- Upper of two plates that join a hexacopter's six arm roots, 44 mm apart at mid-thickness. Each arm brings 16.6 N m.
- Datum: craft's centre, x right as seen from the front, y aft, mm.
- Arm blocks on spokes every 60° from +x: M3 threads at radii 112 and 130, 9.5 either side.
- The arms fold. Each one's latch, 6 thick, lies on the spoke, and its button rises past the plate at radii 137 to 144.
- More M3 threads: (±52, ±36), (±20, ±115), (±74, ±60), (±87, ±60), (±50, −12).
- Battery, 80 × 190, centred, lifts out through the plate, between straps 1.5 thick at its sides and rubber edge trim that takes up 2 mm at each end of the opening.
- Autopilot dampers: necks for 7 mm holes in 2 mm sheet, at (62, ±34), (88, ±34).
- Cable grommets: oval 8 × 18 (long in y) at (±50, 12); 8 mm at (±62, 50), (0, ±116).
- Keys must reach screws below at (±74, ±53), (±74, ±67), (±87, ±53), (±87, ±67), (±72, ±82), (±83, ±82).
- Body shell inside: 205 × 257, open at the arms.
- 50 a year.

The plate works in its own plane. An arm's 16.6 N m over 44 mm is a force of 380 N, and a 34 mm tab with two screw holes in 2 mm sheet carries it at about 7 MPa. The side arms' force must also go round the battery opening, and bends the 55 mm strip beside it over a span of 221 mm. Taken as freely supported, the strip sees 190 N × 93.5 mm = 17.8 N m at the tab's edge, where the oval cable hole leaves a section modulus of 640 mm³: about 28 MPa, far below the 240 MPa at which 6061-T6 yields. The damper necks want 2 mm, so that is the thickness. Flat 6061 sheet, laser-cut and anodised, needs no tool and puts every hole in place in one setting.

The outline is an eight-sided field of 196 × 248 mm, inside the shell, with a tab along each spoke to radius 135, 5 mm past the outer screws. The battery opening is 86 × 194 mm, so the pack has 3 mm at each side and 2 mm at each end. Screw holes are 3.4 mm. Holes of 4 mm over the hidden screws pass a key but not a screw head. Each tab ends in a notch 7.4 mm wide. The outline's corners have 1.5 mm radii, save the two at each notch's mouth, which are square.

CAD program (build123d, mm):

```python
"""Top plate."""

import math
from build123d import *

CLEAR = {2: 2.4, 2.5: 2.9, 3: 3.4}  # ISO 273 clearance holes
ARMS = 6
PIVOT_R = 150
CHIN = (-15, -13)
BLOCK_SCREW_T = 9.5
BLOCK_SCREWS = [(u, t) for u in (-38, -20) for t in (-BLOCK_SCREW_T, BLOCK_SCREW_T)]
LATCH_SLOT = 6.4
PLATE_T = 2
PLATE_PLAN, TAB_END, TAB_W = (98, 124, 130), PIVOT_R + CHIN[0], 34
WIRE_HOLE = 8
RISER_AT = (50, 12)
RISER_L = 18
BATTERY_WELL = (86, 194)
DAMPER_HOLE = 7
AUTOPILOT_X = 75
AUTOPILOT_DAMPER_AT = (13, 34)
LIGHT_HOLE_Y, AERIAL_HOLE_AT, KEY_HOLE = 116, (62, 50), 4
POST_AT = (50, -12)
LEG_AT = (79, 60)
LEG_SCREW_AT = (6.5, 7)
LEG_SHIFT = 1.5
RAIL_X = 77.5
HANGER_Y = 82
HANGER_SCREW = 5.5


def fourfold(x, y):
    return [(x, y), (-x, y), (-x, -y), (x, -y)]


def polar(r, angle):
    return r * math.cos(math.radians(angle)), r * math.sin(math.radians(angle))


def turn(p, angle, about=(0, 0)):
    (c, s), x, y = polar(1, angle), p[0] - about[0], p[1] - about[1]
    return about[0] + x * c - y * s, about[1] + x * s + y * c


def ring(d, count, start=0):
    return [polar(d / 2, start + 360 * i / count) for i in range(count)]


def at_roots(spots, arms=range(ARMS)):
    """Places that are given from a fold's pivot, in the body's plan."""
    return [turn((PIVOT_R + u, t), 360 / ARMS * k) for k in arms for u, t in spots]


def octagon(plan, inset=0):
    """The body's plan: its slanted sides stand square to the front and rear arms."""
    x, y, r = (v - inset for v in plan)
    c, s = polar(1, 360 / ARMS)
    side, nose = (x, (r - x * c) / s), ((r - y * s) / c, y)
    return [side, nose, (-nose[0], y), (-x, side[1]), (-x, -side[1]), (-nose[0], -y), (nose[0], -y), (x, -side[1])]


RISERS = fourfold(*RISER_AT)[:2]
STANDOFFS = fourfold(52, 36) + fourfold(20, 115)
LEG_SCREWS = [(LEG_SHIFT + x, y) for x, y in fourfold(*LEG_SCREW_AT)]
LEG_HOLES = [p for x, y in LEG_SCREWS for p in fourfold(LEG_AT[0] + x, LEG_AT[1] + y)]
BRACES, BRACE_SCREWS = fourfold(LEG_AT[0] + LEG_SHIFT, LEG_AT[1]), ring(2 * LEG_SCREW_AT[0], 2)
BRACE_HOLES = [(x + dx, y + dy) for x, y in BRACES for dx, dy in BRACE_SCREWS]
TOP_WIRE_HOLES = [*fourfold(*AERIAL_HOLE_AT)[:2], *ring(2 * LIGHT_HOLE_Y, 2, 90)]
HANGER_HOLES = [p for x in (-HANGER_SCREW, HANGER_SCREW) for p in fourfold(RAIL_X + x, HANGER_Y)]
POSTS = [(side * POST_AT[0], POST_AT[1]) for side in (-1, 1)]
AUTOPILOT_DAMPERS = [(AUTOPILOT_X + x, y) for x, y in fourfold(*AUTOPILOT_DAMPER_AT)]


def plate_plan():
    with BuildSketch() as plan:
        Polygon(*octagon(PLATE_PLAN), align=None)
        with PolarLocations(0, ARMS):
            Rectangle(TAB_END, TAB_W, align=(Align.MIN, Align.CENTER))
        fillet(plan.vertices(), 1.5)
        with Locations(at_roots(BLOCK_SCREWS), STANDOFFS):
            Circle(CLEAR[3] / 2, mode=Mode.SUBTRACT)
        with Locations(RISERS):
            SlotOverall(RISER_L, WIRE_HOLE, rotation=90, mode=Mode.SUBTRACT)
    return plan.sketch


with BuildPart() as plate:
    with BuildSketch():
        add(plate_plan())
        RectangleRounded(*BATTERY_WELL, 5, mode=Mode.SUBTRACT)
        with PolarLocations(TAB_END, ARMS):
            SlotOverall(12, LATCH_SLOT + 1, mode=Mode.SUBTRACT)
        with Locations(POSTS, BRACE_HOLES):
            Circle(CLEAR[3] / 2, mode=Mode.SUBTRACT)
        with Locations(TOP_WIRE_HOLES):
            Circle(WIRE_HOLE / 2, mode=Mode.SUBTRACT)
        with Locations(AUTOPILOT_DAMPERS):
            Circle(DAMPER_HOLE / 2, mode=Mode.SUBTRACT)
        with Locations(LEG_HOLES, HANGER_HOLES):
            Circle(KEY_HOLE / 2, mode=Mode.SUBTRACT)  # lets a key reach the screws of legs and hangers
    extrude(amount=PLATE_T)

result = plate.part
```
